The shaft connects a wheel fork to its steering motor. Datum: steering axis, and the fork crown's top as z = 0.

- Crown: 12 mm centring bore, a 4 mm dowel at x = 14, four M5 screws on 28 mm at 45 degrees. They pass up into a loose clamp ring, bore 18, from z = 17 to 25, that must press on the bearing's inner ring.
- Bearing: bore 40, from z = 7 to 17, in a housing with a 58 mm hole below it.
- Slip ring: bore 12.7, from z = 27 to 71.
- Coupling: bore 12, from z = 74 to 96, with a 4 x 4 x 16 key. The motor's face is at z = 96.3.
- A 3.5 mm lead drops from the slip ring to the fork at x = -14. Its plug is already fitted and is far larger.

The bearing takes 557 N and 47 N m of tilt from the fork; the motor adds 7 N m. Build rate: 600 shafts a year.

All the load leaves through the bearing, so the shaft is stout below it and slender above, where only torque remains.

I turn it from C45 and grind the 40 mm journal. Under the bearing is a 46 mm flange, 7 mm thick, which clears the housing by 6 mm all round. The journal stops at z = 16.7, 0.3 mm short of the bearing's top, so the clamp ring grips the inner ring. A 12 mm pilot and the dowel hole locate the crown.

An 18 mm neck ends at z = 27 and gives the slip ring its shoulder. The top 23 mm is 12 mm across, with a keyway 2.5 mm deep. Counting only the 9.5 mm left there, 7 N m gives 16 × 7,000/(π × 9.5³) = 42 MPa.

The plug cannot be threaded through a hole. I mill a 6.5 mm groove, open toward -x, through flange and journal, so the lead goes in sideways.

The part in build123d (millimetres):

```python
"""Steering shaft."""

import math
from build123d import *

WALL_Z = 135  # lower edge of the robot's body, above the ground
PILOT_PLAY = 0.04
ACT_OUT_H = 2
RING_D = 40
RING_B = 10
RING_LIP = 4
CLAMP_GAP = 0.3  # from the journal's end up to the clamp ring, and from the bearing's housing up to the tower that carries the motor
BOSS_H = 17
TOWER_H = 78
SHAFT_FLANGE_D, SHAFT_PILOT_D, SHAFT_PILOT_H, SHAFT_NECK_D, SHAFT_NECK_H, SHAFT_END_D, SHAFT_END_L = 46, 12, 3, 18, 10, 12, 23
SHAFT_PCD, SHAFT_DOWEL_AT = 28, 14
LEAD_AT, LEAD_GROOVE = -14, 6.5  # the wheel lead is laid into shaft, clamp ring and crown from the side, with its plug on
SLIP_BORE = 12.7
KEY_W = 4
KEY_L = 16
KEY_SINK = 2.5
CASTER_PLATE_T = 6
FORK_GAP = 3
CASTER_Z = WALL_Z - CASTER_PLATE_T
FORK_TOP = CASTER_Z - FORK_GAP
RING_Z = CASTER_Z + RING_LIP
TOWER_Z = CASTER_Z + BOSS_H + CLAMP_GAP
SLIP_Z = RING_Z + RING_B + SHAFT_NECK_H
COUPLING_Z = TOWER_Z + TOWER_H - ACT_OUT_H  # the actuator's output face
SHAFT_TOP = COUPLING_Z - 2
KEY_Z = SHAFT_TOP - 2 - KEY_L / 2
DOWEL_D = 4
DOWEL_SLIP = 0.03
CLEAR = {2.5: 2.7, 3: 3.4, 4: 4.5, 5: 5.5}
DOWN = (Align.CENTER, Align.CENTER, Align.MAX)
CUT = Mode.SUBTRACT


def polar(pcd, count, start=0):
    return [(pcd / 2 * math.cos(a), pcd / 2 * math.sin(a)) for a in (math.radians(start + 360 * i / count) for i in range(count))]


def at_z(points, z):
    return [(x, y, z) for x, y in points]


def bore(d, depth):
    """A flat-bottomed hole, down from each current location."""
    Cylinder(d / 2, depth, align=DOWN, mode=CUT)


def turned(points, mode=Mode.ADD):
    """Revolves an outline of (radius, z) about the z axis."""
    with BuildSketch(Plane.XZ) as half:
        Polygon(*points, align=None)
    revolve(half.sketch, axis=Axis.Z, mode=mode)


CROWN_SCREWS = polar(SHAFT_PCD, 4, 45)


def shaft_steps():
    """Diameter and top of each step of the steering shaft, from the flange's underside."""
    return [(d, z - FORK_TOP) for d, z in ((SHAFT_FLANGE_D, RING_Z), (RING_D, RING_Z + RING_B - CLAMP_GAP), (SHAFT_NECK_D - PILOT_PLAY, SLIP_Z),
                                           (SLIP_BORE - PILOT_PLAY, SHAFT_TOP - SHAFT_END_L), (SHAFT_END_D - PILOT_PLAY / 2, SHAFT_TOP))]


def shaft_outline():
    pilot, c = (SHAFT_PILOT_D - PILOT_PLAY) / 2, 0.3
    points, z = [(0, -SHAFT_PILOT_H), (pilot - c, -SHAFT_PILOT_H), (pilot, c - SHAFT_PILOT_H), (pilot, 0)], 0
    for d, top in shaft_steps():
        points += [(d / 2, z), (d / 2, top - c), (d / 2 - c, top)]
        z = top
    return points + [(0, z)]


def lead_groove(z):
    """The wheel lead's groove at a height, open toward -x."""
    with BuildSketch(Plane.XY.offset(z)) as groove:
        SlotCenterPoint((-SHAFT_FLANGE_D / 2, 0), (LEAD_AT, 0), LEAD_GROOVE)
    return groove.sketch


head = RING_Z + RING_B - FORK_TOP
with BuildPart() as shaft:
    turned(shaft_outline())
    with Locations(*at_z(CROWN_SCREWS, head)):
        bore(CLEAR[5], head)
    extrude(lead_groove(head), amount=head, dir=(0, 0, -1), mode=CUT)
    with Locations((SHAFT_DOWEL_AT, 0, head)):
        bore(DOWEL_D + DOWEL_SLIP, head)
    with BuildSketch(Plane.YZ.offset(SHAFT_END_D / 2 - KEY_SINK)):  # keyway
        with Locations((0, KEY_Z - FORK_TOP)):
            SlotOverall(KEY_L, KEY_W, rotation=90)
    extrude(amount=KEY_SINK, mode=CUT)

result = shaft.part
```
